- Parts a tank's oil from a gauge's dial chamber. Heights from the tank face, angles from the side box.
- Tank: 82 mm opening, four M10 studs on 116 mm at 45°, ring-spanner access, 100 x 90 x 5 mm gasket.
- Carrier disc, 79.9 mm, at 5 mm; M4 at 33 mm radius, 60, 180, 300°.
- 54 mm magnet rotors at 20 and 26 mm, facing through the wall; 8 x 1.5 mm thrust pads, faces at 19.5 and 26.5 mm.
- Dry side: 75 mm plate at 40 mm, M4 at 33 mm radius, 160 and 340°; 100 x 1 mm dial, top at 72 mm, with a 4 mm round lug centred on its edge at 90°; 109 mm window seal; bezel at 87 mm, six M4 on 123 mm.
- Side box 64 mm out, at 40 mm: 56 mm square cover, four M4 on a 44 mm square; terminal block on two M3 at 33 and 47 mm, 17 mm off centre toward 90°; earth screw, wires.
- 3 bar, 90 °C oil, weather; 3,000 a year.

The wall must hold 3 bar, pass a magnetic field and fit between rotors 6 mm apart. Aluminium 4 mm thick leaves 1 mm each side and is stressed to about 0.75 × 0.3 × 38.5² / 4² = 21 MPa. Raised bosses take the thrust pads, so the wall stays 4 mm behind them.

One casting avoids a joint between oil and dial. It is gravity die-cast in A356, since the 10 mm flange would be hard to cast sound under pressure. Slides form the waist and side pad, and seats carry 1 mm for machining.

The waist is 88 mm across, leaving 14 mm from each stud's axis for the spanner. The gasket groove is 3.75 mm deep, a 25% squeeze, and 99 mm outside, so the ring holds itself in. No screw hole leads from the oil or the weather into the dial chamber. The earth boss is sunk 8 mm, which keeps its lug below the cover joint. A 10 mm hole takes the wires from the dial chamber to the side pocket.

The part in CadQuery (millimetres):

```python
"""Body."""

import math

import cadquery as cq

PITCH = {3: 0.5, 4: 0.7, 8: 1.25, 20: 1.5}
BODY_STOCK = 1
DRAFT = 1.5
SLOPE = math.tan(math.radians(DRAFT))
FLANGE_D, FLANGE_T, FLANGE_FALL, BOLT_CIRCLE, BOLT_HOLE = 140, 10, 1.2, 116, 12
GROOVE_OD = 99
GROOVE_ID = 82.5
GROOVE_DEPTH = 3.75
NUT_ROOM = 14  # round each stud, for a ring spanner
DRUM_D, OIL_BORE, DRY_BORE, WALL_Z, WALL_T = BOLT_CIRCLE - 2 * NUT_ROOM, 78, 80, 21, 4
RIM_D, RIM_Z, RIM_T, CUP_D, CUP_Z = 134, 87, 6.5, 116, 68
RECESS_D, REGISTER_D, REGISTER_Z = 109, 80, 5
BOSS_R, BOSS_D, BOSS_TAP, PILLAR_ANGLE = 33, 9, 8.5, 160
PAD_X, PAD_Z, PAD_W, LAND_H = 64, 40, 58, 1
POCKET_D, PAD_TAP, WIRE_HOLE, WIRE_AT = 45, 9.5, 10, (-13, 0)
BLOCK_BOSS_D, BLOCK_SCREW_AT, EARTH_BOSS_D, EARTH_FACE_D, EARTH, EARTH_SUNK = 7, (7, 17), 9, 11, (8, -12), 8
FLOOR_Z = WALL_Z + WALL_T
SCREW_CIRCLE = 123
DIAL_D, DIAL_Z = 100, 72
DIAL_T = 1
LUG_D = 4
DIAL_PLAY = 0.2
END_PLAY = 0.5
THRUST_T = 1.5
THRUST_SEAT = 8.2
THRUST_BOSS_D = 14
HOLDER_L = 13.5
MAGNET_GAP = 1
FOLLOWER_Z = FLOOR_Z + MAGNET_GAP
PLATE_SEAT = 77
PLATE_Z = FOLLOWER_Z + HOLDER_L + END_PLAY
COVER_W = 56
COVER_R = 5
COVER_SCREWS = 44
PAD = cq.Plane(origin=(PAD_X, 0, PAD_Z), xDir=(0, 0, -1), normal=(1, 0, 0))
CENTRE = [(0, 0)]


def polar(r, angle):
    return r * math.cos(math.radians(angle)), r * math.sin(math.radians(angle))


def circle_of(r, count, start=0):
    return [polar(r, start + 360 * k / count) for k in range(count)]


BOLTS = circle_of(BOLT_CIRCLE / 2, 4, 45)
BEZEL_SCREWS = circle_of(SCREW_CIRCLE / 2, 6)
CARRIER_SCREWS = circle_of(BOSS_R, 3, 60)
PILLARS = circle_of(BOSS_R, 2, PILLAR_ANGLE)
CORNERS = [(x * COVER_SCREWS / 2, y * COVER_SCREWS / 2) for x, y in ((1, 1), (-1, 1), (-1, -1), (1, -1))]
BLOCK_SCREWS = [(side * BLOCK_SCREW_AT[0], BLOCK_SCREW_AT[1]) for side in (1, -1)]


def level(z):
    """A horizontal workplane at height z."""
    return cq.Workplane("XY", origin=(0, 0, z))


def on_pad(offset=0):
    """A workplane parallel to the pad's face, offset outward."""
    return cq.Workplane(PAD).workplane(offset=offset)


def outline(*corners):
    """A closed sketch through the corners; a third number rounds that corner."""
    points = [cq.Vector(*c[:2]) for c in corners]
    sketch = cq.Sketch().face(cq.Wire.makePolygon(points, close=True))
    for x, y, radius in (c for c in corners if len(c) == 3):
        sketch = sketch.vertices(cq.selectors.NearestToPointSelector((x, y, 0))).fillet(radius).reset()
    return sketch


def bars(plane, places, d, depth):
    """Round bars at the places; a negative depth goes below the plane."""
    return plane.pushPoints(places).circle(d / 2).extrude(depth)


def tapped(plane, places, d, depth):
    """Blind threads at the places, drilled three pitches deeper."""
    drilled = depth + math.copysign(3 * PITCH[d], depth)
    return bars(plane, places, d, depth).union(bars(plane, places, d - PITCH[d], drilled))


def boss(plane, at, reach, width, depth, taper):
    """A drafted boss round a screw, tied radially to the wall at reach."""
    r, angle = math.hypot(*at), math.degrees(math.atan2(at[1], at[0]))
    return (
        plane.pushPoints([polar((r + reach) / 2, angle)])
        .slot2D(reach - r + width, width, angle)
        .extrude(depth, taper=taper)
    )


def pad_pocket():
    """The wiring room in the side pad, less two bosses for the terminal block and a lower one, whose earth lug lies clear of the joint."""
    pocket = on_pad(BODY_STOCK).circle(POCKET_D / 2).extrude(-PAD_X / 2, taper=DRAFT)
    for sunk, size, places in ((0, BLOCK_BOSS_D, BLOCK_SCREWS), (EARTH_SUNK, EARTH_BOSS_D, [EARTH])):
        for at in places:
            pocket = pocket.cut(boss(on_pad(BODY_STOCK - sunk), at, POCKET_D / 2, size, -PAD_X / 2, -DRAFT))
    return pocket.cut(bars(level(0), CENTRE, DRUM_D, RIM_Z))


def body_casting():
    drum, cup, rim, flange = DRUM_D / 2, CUP_D / 2, RIM_D / 2 + BODY_STOCK, FLANGE_D / 2 + BODY_STOCK
    ledge, top, eaves = DIAL_Z + BODY_STOCK, RIM_Z + BODY_STOCK, FLANGE_T - FLANGE_FALL / 3
    recess, half, foot, apex = RECESS_D / 2 - BODY_STOCK, PAD_W / 2, PAD_Z - FLANGE_T + 1, flange + 5

    # drafted from the parting
    pad = (
        on_pad(-LAND_H)
        .placeSketch(outline((foot, -half), (foot, half), (-half, half, 2), (-half - half * SLOPE, 0), (-half, -half, 2)))
        .extrude(-PAD_X / 2)
        .cut(level(0).circle(drum - 1).extrude(top))
    )
    for bolt in BOLTS:
        pad = pad.cut(level(0).pushPoints([bolt]).slot2D(3 * NUT_ROOM, 2 * NUT_ROOM).extrude(top))
    land = cq.Sketch().rect(COVER_W + 0.5, COVER_W + 0.5).vertices().fillet(COVER_R).reset()
    pad = pad.union(on_pad(-LAND_H).placeSketch(land).extrude(LAND_H + BODY_STOCK, taper=5))

    # the flange's front is drafted toward each slide
    front = (
        cq.Workplane("XY")
        .wedge(2 * apex, FLANGE_FALL, 2 * apex, apex, apex, apex, apex)
        .rotate((0, 0, 0), (1, 0, 0), 90)
        .rotate((0, 0, 0), (0, 0, 1), 45)
        .translate((0, 0, eaves + FLANGE_FALL / 2))
        .intersect(level(0).circle(flange).circle(drum - 1).extrude(top))
    )
    profile = outline(
        (0, WALL_Z), (OIL_BORE / 2 - WALL_Z * SLOPE, WALL_Z, 2), (OIL_BORE / 2, -BODY_STOCK), (flange, -BODY_STOCK),
        (flange, eaves), (drum, eaves, 3), (drum, CUP_Z - 2, 2), (cup, CUP_Z), (cup, RIM_Z - RIM_T, 1),
        (rim, RIM_Z - RIM_T + 1), (rim, top), (recess, top), (recess - (top - ledge) * SLOPE, ledge, 1.5),
        (DRY_BORE / 2, ledge), (DRY_BORE / 2 - (ledge - FLOOR_Z) * SLOPE, FLOOR_Z, 2), (0, FLOOR_Z),
    )
    body = (
        cq.Workplane("XZ")
        .placeSketch(profile)
        .revolve(360, (0, 0, 0), (0, 1, 0))
        .union(front)
        .union(pad)
        .cut(pad_pocket())
    )
    for start, end, places in ((WALL_Z, REGISTER_Z - BODY_STOCK, CARRIER_SCREWS), (FLOOR_Z, PLATE_Z + BODY_STOCK, PILLARS)):
        for at in places:  # screw bosses, tied to the drum
            body = body.union(boss(level(start), at, BOSS_R + 5, BOSS_D, end - start, DRAFT))
        # takes the thrust pad, so the wall keeps its thickness
        body = body.union(
            level(start).circle(THRUST_BOSS_D / 2).extrude(math.copysign(THRUST_T, end - start), taper=30)
        )
    return body


casting = body_casting()
part = (
    casting
    .intersect(bars(level(0), CENTRE, FLANGE_D, RIM_Z))
    .cut(level(0).circle(GROOVE_OD / 2).circle(GROOVE_ID / 2).extrude(GROOVE_DEPTH))
    .cut(level(DIAL_Z).circle(FLANGE_D / 2).circle(RIM_D / 2).extrude(RIM_Z))
    .cut(bars(level(0), CENTRE, REGISTER_D, REGISTER_Z))
    .cut(bars(level(WALL_Z - THRUST_T), CENTRE, THRUST_SEAT, THRUST_T))
    .cut(bars(level(FLOOR_Z), CENTRE, THRUST_SEAT, THRUST_T))
    .cut(bars(level(0), BOLTS, BOLT_HOLE, FLANGE_T + 1))
    .cut(tapped(level(REGISTER_Z), CARRIER_SCREWS, 4, BOSS_TAP))
    .cut(tapped(level(PLATE_Z), PILLARS, 4, -BOSS_TAP))
    .cut(bars(level(PLATE_Z), CENTRE, PLATE_SEAT, BODY_STOCK))
    .cut(bars(level(DIAL_Z), CENTRE, RECESS_D, RIM_Z))
    .cut(bars(level(DIAL_Z), CENTRE, DIAL_D + DIAL_PLAY, -DIAL_T))
    .cut(bars(level(DIAL_Z), [(0, DIAL_D / 2)], LUG_D + DIAL_PLAY, -DIAL_T))
    .cut(bars(level(RIM_Z), BEZEL_SCREWS, 4, -RIM_T))
)
part = (
    part
    .cut(on_pad().rect(PAD_W, PAD_W).extrude(BODY_STOCK))
    .cut(bars(on_pad(), [WIRE_AT], WIRE_HOLE, -PAD_X / 2))
    .cut(bars(on_pad(), [EARTH], EARTH_FACE_D, -EARTH_SUNK))
    .cut(tapped(on_pad(), CORNERS, 4, -PAD_TAP))
    .cut(tapped(on_pad(-EARTH_SUNK), [EARTH], 4, -PAD_TAP))
    .cut(tapped(on_pad(), BLOCK_SCREWS, 3, -PAD_TAP))
)

result = part
```
